Design the propeller for the two rotors of a 600 g quadcopter that turn counter-clockwise, seen from above. Heights are in mm from the ground.

It must lift 1.5 N in hover on no more than 22 mN·m, and 2.7 N at 6,050 rpm on 37 mN·m. Rotor axes are 250 apart, and a guard's rim begins 123.6 from the axis.

The shaft is 4 across, with a flat 1.5 from its axis on the +x side, and ends at 155 with an M2 thread. The screw is M2 × 6 with a 6 mm washer head. Below, the propeller rests on a gear's hub, 7.6 across, topped at 147.6; a gate scar, 1.2 wide and up to 0.2 high, lies on its −x side. On its +x side a step, 2.4 wide and 0.2 deep, takes the scar of the propeller's own gate. The pod ends at 147.

On top goes a pull-off cap, 13.5 across, with an 11.1 bore 2.6 deep. A fingernail must get under it. 100,000 a year, outdoors and dry.

Torque at full lift decides the diameter. At 212 mm, 1.47 N needs about 9.3 W, which is 20 mN·m at 4,450 rpm. Lift and torque both grow with the square of the speed, so 6,050 rpm gives 2.7 N on 37 mN·m, with nothing to spare. The 9.3 W assumes an efficiency of 65% over the ideal 6.1 W; a thrust stand must confirm it before the mould is cut. The diameter also leaves 38 mm to the next rotor's circle and 17.6 mm to the guard.

The blades are ABS aerofoils, moulded in one with the hub. Their angle falls from 24° at the root to 12° at the tip, and their thickness, square to the chord, from 2.6 to 1.2 mm. The trailing edge is 0.5 mm, the thinnest that I expect to fill. A pointed rib stiffens each root.

The bore's flat carries the torque. The screw presses on a 1.5 mm floor that stays 0.3 mm above the shaft's end, so its force clamps the neck on the gear's hub and isn't lost on the shaft. A shallow step in the neck takes the gear's gate scar. It is 0.3 mm deep, which leaves 0.1 mm over the highest scar; a step of 0.2 mm would leave nothing, and the propeller could sit askew on the scar. The propeller's own gate, 2 mm wide, goes on the neck's +x side; its scar must be cut to 0.1 mm or less, to stay clear of the floor of the gear's 0.2 mm step.

Three lands on an 11.2 mm spigot grip the cap. Two notches, 4.5 mm wide and 1 mm high, admit a fingernail.

The model, in build123d:

```python
"""CCW propeller."""

import math
from build123d import *

DRAFT = 1
BOSS_DRAFT = 0.6
PLAY = 0.1
LEAD_IN = 0.3
CLEAR_D = 2.3
WELL_D = 4.3
SHAFT_D = 4
SHAFT_TOP_Z = 155
SHAFT_FLAT = 1.5
SHAFT_FLAT_Z = 141.6
GEAR_HUB_L = 6
GEAR_GATE_D = 1.2
GATE_SCAR, GATE_STEP = 0.2, 0.3  # the highest scar, and the depth of the step that clears it
BLADE = [(4.5, 3.5, -3.5, 24, 3, 156.5), (13, 6.5, -9, 21, 2.3, 156.2), (25, 8, -13, 19, 1.9, 156.3),
         (42, 8.5, -12.5, 18, 1.7, 156.8), (72, 7, -9.5, 15, 1.4, 158), (106, 5.5, -6, 12, 1.3, 159.5)]
BLADE_NOSE, BLADE_TAIL, BLADE_CAMBER = 0.1, 0.5, 0.03  # the parting's land on the round nose, and the thinnest trailing edge that fills
BLADE_FORM = [(0, 0, 1), (0.25, 2.1, 1.2), (0.95, 0.5, 1)]  # the section's control points, as shares of chord, camber and thickness
BLADE_RIB = [(5, 3.3, 3.6), (19, 0.3, 0.9)]  # a pointed rib on the blade's root: radius, half width, height over the blade's axis
NECK_D, NECK_Z, HUB_D, HUB_Z, HUB_WAIST_Z, HUB_TOP_Z = 9.4, SHAFT_FLAT_Z + GEAR_HUB_L, 13.5, 152, 156.5, 160.5
HUB_WELL_D, HUB_FLOOR, HUB_SPIGOT_D, HUB_SPIGOT_H = 8.6, 1.5, 11.2, 2.6
HUB_PLAY = 0.1
HUB_BORE_Z = SHAFT_TOP_Z + 0.3
NAIL_NOTCH = (4.5, 1)  # width and height
HUB_LANDS, HUB_FLANK_D, HUB_FLANK_DEPTH = 3, 12.5, 0.25


def slope(angle):
    return math.tan(math.radians(angle))


def blend(rows, at):
    """The row at this station, on curves that pass through the given rows and never overshoot them."""
    k = max(i for i in range(len(rows) - 1) if rows[i][0] <= at or i == 0)
    rates = [[(v - u) / (b[0] - a[0]) for u, v in zip(a, b)] for a, b in zip(rows, rows[1:])]
    ways = [rates[0], *([2 * p * q / (p + q) if p * q > 0 else 0 for p, q in zip(a, b)] for a, b in zip(rates, rates[1:])), rates[-1]]
    h = rows[k + 1][0] - rows[k][0]
    t = (at - rows[k][0]) / h
    return [(1 + 2 * t) * (1 - t) ** 2 * a + t * (1 - t) ** 2 * h * p + t * t * (3 - 2 * t) * b + t * t * (t - 1) * h * q
            for a, b, p, q in zip(rows[k], rows[k + 1], ways[k], ways[k + 1])]


def steps(start, end, count):
    return [start + (end - start) * k / (count - 1) for k in range(count)]


def turned(*profile):
    """A solid of revolution about z through (diameter, z) corners."""
    return Solid.revolve(Face(Wire.make_polygon([(d / 2, 0, z) for d, z in profile])), 360, Axis.Z)


def bore(d, mouth_z, end_z, draft=0.0):
    """A hole with a lead-in at its mouth, d across half-way down."""
    way, more = math.copysign(LEAD_IN, end_z - mouth_z), slope(draft) * abs(end_z - mouth_z)
    return turned((0, mouth_z - way), (d + more + 4 * LEAD_IN, mouth_z - way), (d + more, mouth_z + way), (d - more, end_z), (0, end_z))


def well(seat_z, mouth_z, through_z, d=WELL_D, hole=CLEAR_D):
    """The counterbore that a screw's head lies in, and the hole for its shank."""
    return turned((0, mouth_z), (d + 2 * slope(BOSS_DRAFT) * abs(mouth_z - seat_z), mouth_z), (d, seat_z), (hole, seat_z), (hole, through_z), (0, through_z))


def slab(xs, ys, zs):
    low, high = zip(*(sorted(pair) for pair in (xs, ys, zs)))
    return Solid.make_box(*(b - a for a, b in zip(low, high)), Plane(low))


def plinth(width, depth, z0, z1, draft=DRAFT, corner=0.0):
    """A block about the z axis, width x depth at z0, that narrows by its draft toward z1 (or widens, if the draft is negative)."""
    def outline(z):
        less = slope(draft) * abs(z - z0)
        edge = Wire.make_rect(width - 2 * less, depth - 2 * less, Plane.XY.offset(z))
        return edge.fillet_2d(corner - less, edge.vertices()) if corner else edge
    return Solid.make_loft([outline(z0), outline(z1)], ruled=True)


def across(corners, y0, y1):
    """A prism along y through (x, z) corners."""
    return Solid.extrude(Face(Wire.make_polygon([(x, y0, z) for x, z in corners])), (0, y1 - y0, 0))


def at(places, *shapes):
    return [Pos(*place) * shape for place in places for shape in shapes]


def flatted_bore(d, z0, z1, draft=0.0):
    """The bore that takes the rotor shaft's flat, with a lead-in at z0."""
    flat, more = SHAFT_FLAT + (d - SHAFT_D) / 2, slope(draft) * (z1 - z0) / 2
    with BuildPart() as hole:
        add(bore(d, z0, z1, draft))
        key = [(flat + more + 2 * LEAD_IN, z0 - LEAD_IN), (d, z0 - LEAD_IN), (d, z1), (flat - more, z1), (flat + more, z0 + LEAD_IN)]
        add(across(key, -d, d), mode=Mode.SUBTRACT)
    return hole.part


def gate_relief(gate_d, side, z):
    """Gear and propeller are clamped face to face: each has a shallow step that takes the scar of the other's gate."""
    half = gate_d / 2 + GATE_SCAR
    return slab((0, side * NECK_D), (-half, half), (z - GATE_STEP, z + GATE_STEP))


def blade_line(row):
    """Trailing edge, control point and leading edge of a blade's mean line."""
    radius, lead, trail, angle, _, z = row
    tail, nose = (Vector(radius, y, z + y * slope(angle)) for y in (trail, lead))
    return tail, tail + (nose - tail) * 0.6 + Vector(0, 0, 2 * BLADE_CAMBER * (lead - trail)), nose


def blade_section(row):
    """An aerofoil about the mean line: a round nose, thickest before the middle, and tapered to the trailing edge."""
    tail, _, nose = blade_line(row)
    arch, thick = Vector(0, 0, BLADE_CAMBER * (nose.Y - tail.Y)), row[4]
    poles = [(nose, BLADE_NOSE), *[(nose + (tail - nose) * along + arch * camber, thick * share) for along, camber, share in BLADE_FORM], (tail, BLADE_TAIL)]
    upper, lower = ([spot + Vector(0, 0, way * depth / 2) for spot, depth in poles] for way in (1, -1))
    return Wire([Edge.make_bezier(*upper[::-1]), Edge.make_line(upper[0], lower[0]), Edge.make_bezier(*lower), Edge.make_line(lower[-1], upper[-1])])


def blade_rib_section(radius, half, height):
    _, _, _, angle, _, z = blend(BLADE, radius)
    return Wire.make_polygon([(radius, y, z + rise) for y, rise in ((-half, 0.3 - half * slope(angle)), (half, 0.3 + half * slope(angle)), (0.4 * half, height), (-0.2 * half, height))])


BLADE_STATIONS = [blend(BLADE, r) for r in steps(BLADE[0][0], BLADE[-1][0], 14)]
HUB_SEAT_Z = HUB_BORE_Z + HUB_FLOOR

spigot_top = HUB_TOP_Z + HUB_SPIGOT_H
with BuildPart() as propeller:
    add(turned((0, NECK_Z), (NECK_D, NECK_Z), (NECK_D + 0.2, HUB_Z - 1), (HUB_D - 0.6, HUB_Z + 1), (HUB_D, HUB_WAIST_Z), (HUB_D - 0.2, HUB_TOP_Z),
               (HUB_SPIGOT_D, HUB_TOP_Z), (HUB_SPIGOT_D, spigot_top - LEAD_IN), (HUB_SPIGOT_D - 2 * LEAD_IN, spigot_top), (0, spigot_top)))
    # three lands on the spigot grip the spinner, whose rim springs in over the flanks between them
    for place in PolarLocations((HUB_FLANK_D - HUB_SPIGOT_D) / 2 + HUB_FLANK_DEPTH, HUB_LANDS).locations:
        with BuildSketch(Plane.XY.offset(HUB_TOP_Z)):
            Circle(HUB_D / 2)
            with Locations(place):
                Circle(HUB_FLANK_D / 2, mode=Mode.SUBTRACT)
        extrude(amount=HUB_SPIGOT_H, mode=Mode.SUBTRACT)
    blade = Solid.make_loft([blade_section(row) for row in BLADE_STATIONS])
    rib = Solid.make_loft([blade_rib_section(*row) for row in BLADE_RIB], ruled=True)
    for shape in (blade, rib):
        add([shape, shape.rotate(Axis.Z, 180)])
    # two notches let a fingernail under the spinner's rim
    width, height = NAIL_NOTCH
    notch = plinth(width, width, HUB_TOP_Z + PLAY, HUB_TOP_Z - height, 5)
    add(at([(0, hand * (HUB_SPIGOT_D + PLAY + width) / 2) for hand in (1, -1)], notch), mode=Mode.SUBTRACT)
    # the screw clamps the neck on the gear's hub; the shaft's end stays clear of the floor
    add([well(HUB_SEAT_Z, spigot_top + 1, SHAFT_TOP_Z - 1, HUB_WELL_D), flatted_bore(SHAFT_D + HUB_PLAY, NECK_Z, HUB_BORE_Z, BOSS_DRAFT)], mode=Mode.SUBTRACT)
    add(gate_relief(GEAR_GATE_D, -1, NECK_Z), mode=Mode.SUBTRACT)

result = propeller.part
```
